This gear sits on a servo's last pinion and turns it. Datum: the shoulder on that pinion's shaft, height 0.
- Pinion shaft: 12 teeth, module 0.6, shift +0.4. Their tips are ground to 8.02 mm across from 0 to 2, and cut down to 7.5 mm from there to 4.3. The gear goes on from the toothed end and must not shift or rock.
- Driving pinion: module 0.5, 12 teeth, shift +0.4, axis 12.75 mm away, longer than the space here; ratio 3.25.
- Below: another wheel's face at -0.3. Above: a bush flange at 4.5. The case leaves 10.3 mm radius.
- Torque: 3.2 N m peak, 0.45 of the peak flank pressure at rated load; reversing.
- Greased and enclosed. Quantity: 500 a year.

The ratio sets 39 teeth, and a shift of -0.4 keeps the standard 12.75 mm centres. The tips come to 20.1 mm across, 0.25 mm inside the case.

The face is 4 mm, which leaves 0.3 mm to the wheel below and 0.5 mm to the flange above. On that width the 330 N tooth force gives an estimated 1,840 MPa on the flanks at peak, so the wheel is case-hardened 16MnCr5.

The bore divides the work. Half its length is broached to the pinion's own tooth form and carries the torque: about 900 N over twelve teeth, or some 95 MPa. The other 2 mm is an 8.00 mm pilot, ground after hardening, since hardening can distort a broached bore. It grips the shaft by 0.02 mm and centres the gear. The broached part is 0.1 mm larger in diameter than the tooth tips, so the tips cannot fight the pilot.

The part in FreeCAD (millimetres):

```python
"""Third wheel, drawn upside down: the face at z = 4, where the pilot opens, rests on the pinion's shoulder (height 0), and z = 0 is the upper face (height 4)."""

import FreeCAD as App
import Part
from FreeCAD import Vector
from math import acos, cos, pi, radians, sin, tan

PRESSURE_ANGLE = 20
CLOSE_BACKLASH = 0.01
THIRD_WHEEL = (0.5, 39, -0.4, CLOSE_BACKLASH)
THIRD_PINION = (0.6, 12, 0.4, CLOSE_BACKLASH)
THIRD_FACE = 4
GEAR_CHAMFER = 0.2
THIRD_SEAT = (7.6, 6.7)
THIRD_PILOT_L = 2
THIRD_PILOT_D = 8


def seat(d, depth, lead):
    """The room of a flat-bottomed bore with its lead-in."""
    bore = Part.makeCylinder(d / 2, depth - lead, Vector(0, 0, -depth))
    return bore.fuse(Part.makeCone(d / 2, d / 2 + lead, lead, Vector(0, 0, -lead)))


def tip_d(gear):
    module, teeth, shift, _ = gear
    return module * (teeth + 2 + 2 * shift)


def spline(points):
    curve = Part.BSplineCurve()
    curve.interpolate(points)
    return curve.toShape()


def gear_plan(gear):
    """Involute teeth with round roots; one tooth is centred on +x."""
    module, teeth, shift, backlash = gear
    alpha = radians(PRESSURE_ANGLE)
    base, floor, tip = module * teeth / 2 * cos(alpha), tip_d(gear) / 2 - 2.25 * module, tip_d(gear) / 2
    foot, step = max(base, floor + 0.3 * module), 2 * pi / teeth
    half = (pi / 2 + 2 * shift * tan(alpha) - backlash / module) / teeth + tan(alpha) - alpha
    flank = [(r, half - tan(acos(base / r)) + acos(base / r)) for r in (foot + (tip - foot) * share for share in (0, 0.15, 0.4, 0.7, 1))]

    def at(r, angle):
        return Vector(r * cos(angle), r * sin(angle), 0)

    tooth = [
        spline([at(r, -a) for r, a in flank]),
        Part.Arc(at(tip, -flank[-1][1]), at(tip, 0), at(tip, flank[-1][1])).toShape(),
        spline([at(r, a) for r, a in reversed(flank)]),
        Part.Arc(at(foot, flank[0][1]), at(floor, step / 2), at(foot, step - flank[0][1])).toShape(),
    ]
    outline = Part.Wire([edge.rotated(Vector(0, 0, 0), Vector(0, 0, 1), k * 360 / teeth) for k in range(teeth) for edge in tooth])
    return Part.Face(outline)


def wheel_bore(pinion, seat_d, depth):
    """A wheel's broached bore, which takes the shortened teeth of its pinion."""
    teeth = gear_plan(pinion).extrude(Vector(0, 0, depth))
    # the seam of the outer cylinder lies in a gap between two teeth
    outer = Part.makeCylinder(seat_d[0] / 2, depth).rotated(Vector(0, 0, 0), Vector(0, 0, 1), 180 / pinion[1])
    inner = Part.makeCylinder(seat_d[1] / 2, depth)
    return teeth.common(outer).fuse(inner).removeSplitter()


gear = THIRD_WHEEL
face = THIRD_FACE
bore = wheel_bore(THIRD_PINION, THIRD_SEAT, face)
pilot = (THIRD_PILOT_D, THIRD_PILOT_L)

part = gear_plan(gear).extrude(Vector(0, 0, face))
part = part.cut(bore)
part = part.cut(seat(*pilot, GEAR_CHAMFER / 2).translated(Vector(0, 0, face)))

result = part.removeSplitter()
Part.show(result)
```
